- End fitting of the pole with which someone on the floor unlocks, pulls down and pushes up a ceiling hatch.
- Pole: a round wooden dowel, 22 mm in diameter.
- Eye under the hatch: a tongue about 4 mm thick and 18.5 mm wide, with an 11 mm hole centred 12.75 mm below the hatch; 3.75 mm of material lies below the hole.
- The fitting must enter the eye by feel, turn it about the pole's axis, and swivel in it while the hatch tilts by 68 degrees.
- Loads: 200 N pull; 2.5 N m from a hand that twists on against the lock's stop.
- It must not come off the pole or mark the painted hatch.
- 20,000 a year.

Twist sizes this part, not pull. The crook is a solid bar 7 x 6 mm on a 10 mm radius, in PA6-GF30, which won't scratch paint as steel would. Plain bending under 2.5 N m gives 2500/42 = 60 MPa. With torsion and curvature I estimate 85 MPa, against about 110 MPa for the moist material, so it needs a test. The 200 N pull gives about 58 MPa at the inside of the crook, curvature included. The bar's diagonal is 9.2 mm, so it passes the 11 mm hole.

The crook curls through 160 degrees and leaves its mouth open to one side for the tongue. A gusset carries its root into the socket.

The socket is 32 mm deep and tapers from 22.8 to about 22.1 mm, so it starts easily and ends snug on the dowel. One countersunk screw, 16 mm from the mouth, keeps it on. The mould needs a side core for the socket, and the gate sits at the crook's root so that the thick bar packs fully.

The part in FreeCAD (millimetres):

```python
"""Pole hook."""

import math

import FreeCAD as App
import Part
from FreeCAD import Vector

PLAY = 0.5
DRAFT = 0.6
LOCK_HOLE = 3.8
LOCK_HEAD = 7
POLE_SCREW_Y = 16
SOCKET_D, SOCKET_BORE, SOCKET_DEEP, SOCKET_FLOOR = 27, 22.8, 32, 2.5
CROOK_Y, CROOK_R, CROOK_ARC, CROOK_W, CROOK_T = 56, 10, 160, 7, 6  # the crook carries the hand's twist against the lock's stops, and passes the eye


def crook_point(radius, angle):
    """A point (x, y) about the crook's centre."""
    a = math.radians(angle)
    return Vector(radius * math.cos(a), CROOK_Y + radius * math.sin(a), 0)


def socket_bore():
    end_radius = SOCKET_BORE / 2 - SOCKET_DEEP * math.tan(math.radians(DRAFT))
    return Part.makeCone(SOCKET_BORE / 2, end_radius, SOCKET_DEEP, Vector(0, 0, 0), Vector(0, 1, 0))


top = SOCKET_DEEP + SOCKET_FLOOR
profile = Part.makePolygon([
    Vector(0, 0, 0),
    Vector(SOCKET_D / 2, 0, 0),
    Vector(SOCKET_D / 2, top, 0),
    Vector(0, top + PLAY, 0),
    Vector(0, 0, 0),
])
socket = Part.Face(profile).revolve(Vector(0, 0, 0), Vector(0, 1, 0), 360)
rim = [e for e in socket.Edges if all(abs(v.Y - top) < 1e-6 for v in e.Vertexes)]
socket = socket.makeFillet(SOCKET_FLOOR, rim)

inner, outer = CROOK_R - CROOK_W / 2, CROOK_R + CROOK_W / 2
tip_angle = math.radians(CROOK_ARC + 90)
tip = crook_point(CROOK_R, CROOK_ARC) + Vector(math.cos(tip_angle), math.sin(tip_angle), 0) * (CROOK_W / 2)
start = Vector(0, SOCKET_DEEP, 0)
corner = Vector(outer, SOCKET_DEEP, 0)
outer_start = Vector(outer, CROOK_Y, 0)
outer_end = crook_point(outer, CROOK_ARC)
inner_end = crook_point(inner, CROOK_ARC)
inner_start = Vector(inner, CROOK_Y, 0)
heel = Vector(inner, CROOK_Y - CROOK_R, 0)
outline = Part.Wire([
    Part.LineSegment(start, corner).toShape(),
    Part.LineSegment(corner, outer_start).toShape(),
    Part.Arc(outer_start, crook_point(outer, CROOK_ARC / 2), outer_end).toShape(),
    Part.Arc(outer_end, tip, inner_end).toShape(),
    Part.Arc(inner_end, crook_point(inner, CROOK_ARC / 2), inner_start).toShape(),
    Part.LineSegment(inner_start, heel).toShape(),
    Part.LineSegment(heel, start).toShape(),
])
crook = Part.Face(outline).extrude(Vector(0, 0, CROOK_T))
crook.translate(Vector(0, 0, -CROOK_T / 2))

hook = socket.fuse(crook).removeSplitter().cut(socket_bore())

screw_top = Vector(0, POLE_SCREW_Y, SOCKET_D / 2)
down = Vector(0, 0, -1)
hook = hook.cut(Part.makeCylinder(LOCK_HOLE / 2, SOCKET_D / 2, screw_top, down))
hook = hook.cut(Part.makeCone(LOCK_HEAD / 2, 0, LOCK_HEAD / 2, screw_top, down))

result = hook.removeSplitter()
Part.show(result)
```
